In a wafer probe head, 352 tungsten wires of 0.053 mm hang point down from this plate. Each has a flat head, 0.13 mm across, which must rest on the plate so that the wire can't fall through.

What it has to fit, from its own centre:
- Wires in four square borders centred at (±3.3, ±3.3): 22 per side at 0.25 mm pitch, opposite rows 6 mm apart.
- A square nest of 21 mm with 2.5 mm corner radii. The nest sets the wires' position, and error here changes how they bow.
- A ledge around a 16 mm opening on one side and a frame with the same opening on the other, 0.27 mm apart.
- Four fitter's pins of 1.0 mm at (±7, ±7), which line it up with a second guide while the wires are threaded by hand.

It must insulate wire from wire from -55 to 180 °C. The need is 300 a year, with the hole pattern changing by order.

Insulation, fine holes and a stable position point to silicon nitride. The plate is diamond-ground from a fired blank to 20.98 mm square, so it has only 0.02 mm of play in the nest. At 0.25 mm thick it fits the gap between ledge and frame, and the small holes stay shallow.

The wire holes are 0.08 mm: wide enough to thread by hand, and narrow enough that a 0.13 mm head overlaps the edge by 0.025 mm when centred. They have no lead-in, because a cone wide enough to help would swallow the head.

Wire holes and pin holes are drilled in one holding, so the pins truly line up the wires. The pattern is centred on the plate and the same on both faces, so the fitter can't put it in the wrong way. A new chip layout changes only the drilling.

The model, in build123d:

```python
"""Head guide."""

from build123d import *

OFFSET_T = BACKING_T = GUIDE_WEB = 0.25  # all four guides are so thick where the beams pass
CHIP, CHIP_PITCH = 6, 6.6
ROW_COUNT, BEAM_PITCH = 22, 0.25
GUIDE_HOLE_D = 0.08
LINE_UP_AT, LINE_UP_D = 7, 1  # for the fitter's four pins, which line up head guide, thin spacer and offset guide for threading
NEST = 21
NEST_R = 2.5
NEST_PLAY = 0.02
ROW = [(k - (ROW_COUNT - 1) / 2) * BEAM_PITCH for k in range(ROW_COUNT)]
BORDER = [p for s in ROW for edge in (-CHIP / 2, CHIP / 2) for p in ((s, edge), (edge, s))]
BEAMS = [(x + i * CHIP_PITCH / 2, y + j * CHIP_PITCH / 2) for i in (-1, 1) for j in (-1, 1) for x, y in BORDER]
LINE_UPS = [(i * LINE_UP_AT, j * LINE_UP_AT) for i in (-1, 1) for j in (-1, 1)]
drilled = True

with BuildPart() as plate:
    with BuildSketch():
        RectangleRounded(NEST - NEST_PLAY, NEST - NEST_PLAY, NEST_R)
    extrude(amount=GUIDE_WEB)
    if drilled:
        with Locations(*BEAMS):
            Hole(GUIDE_HOLE_D / 2)
        with Locations(*LINE_UPS):
            Hole(LINE_UP_D / 2)

result = plate.part
```
